Design the front bearing for a grinder tailstock's 25 mm quill, 150 a year; it mounts on the housing's end face, which reaches 21.5 mm in front of the quill's axis, 28.5 mm behind, 20 mm above and 40 mm below, and it must continue the housing's bore, lock the quill with 0.01 mm of shift at most, and seat a 32 x 4 mm wiper against abrasive dust. From 29 to 73.5 mm off that face it carries a wedge 31 mm wide, whose underside lies 24.8 mm below the axis and falls 1:20 to the rear; the wedge has M4 threads 39 and 63.5 mm off the face, is shifted 4 mm front to back, and takes 310 N downwards at its far end, with the space above it kept free. Dressing diamonds with 10 mm shanks must also be held, pointing to the front, where the grinding wheel passes 31 mm from the axis.

A screw bearing on the quill would push it sideways across its play. I slit the bore to the rear instead, 1.6 mm wide, and an M6 screw draws the slit shut around the quill. Three M5 screws and two 6 mm dowels hold the bracket, all below the slit, so the upper jaw stays free to close. Left open, the slit would let abrasive dust into the bore behind the wiper. The bracket must therefore not run without a felt in it: 2 mm thick before it is squeezed, holed for the M6 screw, cut out around the wiper, ending 0.5 mm short of the bore and glued in.

The wedge's foot is one piece with the bearing, which keeps its seat true to the bore. It stands out 46 mm, is 59.5 mm wide and 11 mm thick on average: 310 × 46³ / (3 × 210,000 × 6,600) = 0.007 mm of sag. Grey iron would give about twice that, so I use C45. Two slots let the wedge shift by 4 mm.

The diamond's 10 H7 hole lies 22.5 mm above the axis, leaving 5 mm of steel over the bore, with an M6 set screw from above. The front stays 26 mm from the axis, 5 mm behind the wheel.

I mill it from bar, hone the bore on its own housing and grind the wedge's seat.

The part in OpenSCAD (millimetres):

```openscad
// Bracket.

$fn = 96;
eps = 0.01;

// Thread sizes: [size, value]
PITCH = [[4, 0.7], [5, 0.8], [6, 1], [8, 1.25], [10, 1.5], [12, 1.75]];
CORE = [[4, 3.3], [5, 4.2], [6, 5], [8, 6.8], [10, 8.5], [12, 10.2]];
CLEAR = [[4, 4.5], [5, 5.5], [6, 6.6], [8, 9], [10, 11], [12, 13.5]];

BORE = 25;
BRACKET_T = 27.5;
FOOT_L = 73.5;
BRACKET_FRONT = -26;
BRACKET_REAR = 33.5;
BRACKET_BOTTOM = -36;
BRACKET_TOP = 34.5;
FOOT_TOP = -23.5;  // at its front edge
LIP_X = BRACKET_T + 1.5;
LIP_Z = 26;
LIP_ANGLE = 30;
LIP_BEVEL = (LIP_X - BRACKET_T) / tan(LIP_ANGLE);
STEP_X = 7.5;
STEP_Y = -11;
STEP_Z = 13.5;
STEP_R = 7;
CLAMP_X = 17.5;
LOCK_Y = 21;
LOCK_SINK = [11, 14];
SET_Y = -1.5;
DRESSER = [10, 22];  // H7 seat for a dressing diamond's shank
DRESSER_Z = 22.5;
DRESSER_CHAMFER = 0.5;
SLIT = 1.6;
LOCK_TAP = [6, 11.5];
WIPER = [32, 4];
BRACKET_SCREWS = [[-16.5, -14.5], [11.5, -19], [22.5, -19]];
BRACKET_SINK = [9.5, 7];
BRACKET_PINS = [[-2, -29], [21, -29]];
BRACKET_PIN = [6, 9];
GIB_SLOPE = 1 / 20;
GIB_TRAVEL = 4;
GIB_XS = [LIP_X + 10, FOOT_L - 10];

// Rotations that turn +z to the direction a face looks along
X = [0, 90, 0];
MINUS_X = [0, -90, 0];
MINUS_Y = [90, 0, 0];
Z = [0, 0, 0];

// The top of the bracket's foot, which falls towards the rear.
function foot_z(y) = FOOT_TOP - (y - BRACKET_FRONT) * GIB_SLOPE;

// The steps of a blind thread: the core hole runs on for two pitches.
function tapped(size, depth) =
    [[size, depth], [lookup(size, CORE), depth + 2 * lookup(size, PITCH)]];

// Stepped holes, each step [diameter, depth], into the face that looks along `face`.
module holes(places, face, steps) {
    for (place = places, step = steps)
        translate(place) rotate(face)
            translate([0, 0, -step[1]])
                cylinder(d = step[0], h = step[1] + eps);
}

module body() {
    translate([0, BRACKET_REAR, 0]) rotate([90, 0, 0])
        linear_extrude(BRACKET_REAR - BRACKET_FRONT)
            polygon([
                [0, BRACKET_BOTTOM], [BRACKET_T, BRACKET_BOTTOM],
                [BRACKET_T, LIP_Z], [LIP_X, LIP_Z],
                [LIP_X, BRACKET_TOP - LIP_BEVEL], [BRACKET_T, BRACKET_TOP],
                [0, BRACKET_TOP]
            ]);
    rotate([90, 0, 90])
        linear_extrude(FOOT_L)
            polygon([
                [BRACKET_FRONT, BRACKET_BOTTOM], [BRACKET_REAR, BRACKET_BOTTOM],
                [BRACKET_REAR, foot_z(BRACKET_REAR)], [BRACKET_FRONT, FOOT_TOP]
            ]);
}

module front_step() {
    translate([0, STEP_Y, 0]) rotate([90, 0, 0])
        linear_extrude(STEP_Y - BRACKET_FRONT + eps)
            hull() {
                translate([STEP_X + STEP_R, STEP_Z + STEP_R])
                    circle(STEP_R);
                translate([STEP_X + STEP_R, STEP_Z])
                    square([FOOT_L - STEP_X - STEP_R, STEP_R]);
                translate([STEP_X, STEP_Z + STEP_R])
                    square([FOOT_L - STEP_X, BRACKET_TOP - STEP_Z - STEP_R + eps]);
            }
}

// The slit bore, honed in line with the housing's, guides and locks the quill.
module slit_bore() {
    translate([-eps, 0, 0]) rotate([90, 0, 90])
        linear_extrude(BRACKET_T + 2 * eps) {
            circle(d = BORE);
            translate([0, -SLIT / 2])
                square([BRACKET_REAR + eps, SLIT]);
        }
}

module gib_slots() {
    for (x = GIB_XS)
        translate([x, 0, BRACKET_BOTTOM - eps])
            linear_extrude(FOOT_TOP - BRACKET_BOTTOM + eps)
                hull()
                    for (y = [-GIB_TRAVEL / 2, GIB_TRAVEL / 2])
                        translate([0, y]) circle(d = lookup(4, CLEAR));
}

module dresser_seat() {
    r = DRESSER[0] / 2;
    translate([CLAMP_X, STEP_Y, DRESSER_Z]) rotate(MINUS_Y)
        rotate_extrude()
            polygon([
                [0, -DRESSER[1]], [r, -DRESSER[1]], [r, -DRESSER_CHAMFER],
                [r + DRESSER_CHAMFER + eps, eps], [0, eps]
            ]);
}

difference() {
    body();
    front_step();
    slit_bore();
    gib_slots();
    holes([[CLAMP_X, LOCK_Y, BRACKET_TOP]], Z, [LOCK_SINK, [lookup(6, CLEAR), BRACKET_TOP]]);
    holes([[CLAMP_X, LOCK_Y, 0]], Z, tapped(LOCK_TAP[0], LOCK_TAP[1]));
    dresser_seat();
    holes([[CLAMP_X, SET_Y, BRACKET_TOP]], Z, [[6, BRACKET_TOP - DRESSER_Z]]);
    holes([for (at = BRACKET_SCREWS) [LIP_X, at[0], at[1]]], X,
          [BRACKET_SINK, [lookup(5, CLEAR), LIP_X + eps]]);
    holes([for (at = BRACKET_PINS) [0, at[0], at[1]]], MINUS_X, [BRACKET_PIN]);
    holes([[BRACKET_T, 0, 0]], X, [WIPER]);
}
```
